We need a crosspiece that holds up one end of a belly cover under a tracked carrier. It spans two upright steel chassis plates, 8 mm thick, whose inner faces are 464 mm apart. Take their lower edges as the datum.

The cover is a 3 mm sheet whose underside lies level with the datum, so your piece starts 3 mm above it. A brace passes 18 mm above the datum, and nothing may reach it. The cover is taken off from below with two M8 screws, 170 mm either side of the centre line. Nobody can hold a nut from above.

Packed mud and the cover weigh up to 37 kg. At 3 g, your half is about 550 N. Expect water and grit. We build 240 a year.

The screws need fixed threads, because there is no access from above. I use a flat S355 bar profile, 40 × 8 mm and 464 mm long, laser cut and welded between the chassis plates. It is coated with them.

Two M8 threads at ±170 mm go straight through. The 8 mm thickness gives one diameter of thread, and the bar's top lies 11 mm above the datum, 7 mm under the brace.

Each screw brings 275 N at 62 mm from the chassis plate, or 17 N m. Across the tapped hole 32 mm of width remains, with a section modulus of 341 mm³, so the stress is 50 MPa even if the welds are taken as hinges. The bar needs no flange or fold.

The part in CadQuery (millimetres):

```python
"""Belly strap. z = 0 is its underside, 3 mm above the chassis plates' lower edges; y runs across from the centre line."""

import cadquery as cq

BOTH = (-1, 1)  # near side, far side
RAIL_Y = 240
RAIL_T = 8
BELLY_DY = 170
RAIL_IN = RAIL_Y - RAIL_T

result = (
    cq.Workplane("XY")
    .rect(40, 2 * RAIL_IN)
    .pushPoints([(0, s * BELLY_DY) for s in BOTH])
    .circle(8 / 2)
    .extrude(RAIL_T)
)
```
